A child's inward push on a toy car's left wheel, up to 40 N, has to reach the wooden axle support without moving the wheel on its rod. Design the part between them.

From the support's outer face, the wheel's hub begins at 6.05 mm when the axle is centred. The axle must keep 0.35 mm of float in that direction. The hub is 4.6 mm across. The rod is 2 mm across and turns at about 1,700 rpm in a 2.2 mm hole. The deck's underside lies 3.5 mm above the rod's centre.

The wheel finds its own place on the rod's end, so this part must not hold it off. Pupils drop it on by hand just before the wheel. It runs dry and indoors. There is one on each of two axles: 100,000 a year.

Nothing here needs to grip: the wheel traps the part. It is therefore a plain tube that slips over the rod with a 2.2 mm bore, and pupils need no force or judgement to fit it.

The length is 6.05 − 0.35 = 5.7 mm. That leaves the float free and lets the wheel reach its seat.

An outside of 5.5 mm covers the wheel's whole hub and stays more than 0.5 mm below the deck, even with all play taken up. With 0.3 mm chamfers at the bore, about 10 mm² bears on the hub, so 40 N gives some 4 MPa. HDPE carries that, and it slides on both wood and plastic without grease.

It is injection moulded, parted at half its length, with the gate on the rim so that both end faces stay flat. The two ends are alike, so either may go first.

The part in CadQuery (millimetres):

```python
"""Spacer. Slips on, and passes a push on the left wheel straight to the lug."""

import cadquery as cq

HUB_D, LEAD_IN = 5.5, 0.3
RING_L, SPACER_BORE_D = 2, 2.2
PULLEY_W = 3
PULLEY_HUB_PROUD = 0.7
PULLEY_L = PULLEY_W + PULLEY_HUB_PROUD
SPACER_L = RING_L + PULLEY_L

spacer = (
    cq.Workplane("XY")
    .circle(HUB_D / 2)
    .circle(SPACER_BORE_D / 2)
    .extrude(SPACER_L)
    .edges(cq.selectors.RadiusNthSelector(0))
    .chamfer(LEAD_IN)
)

result = spacer
```
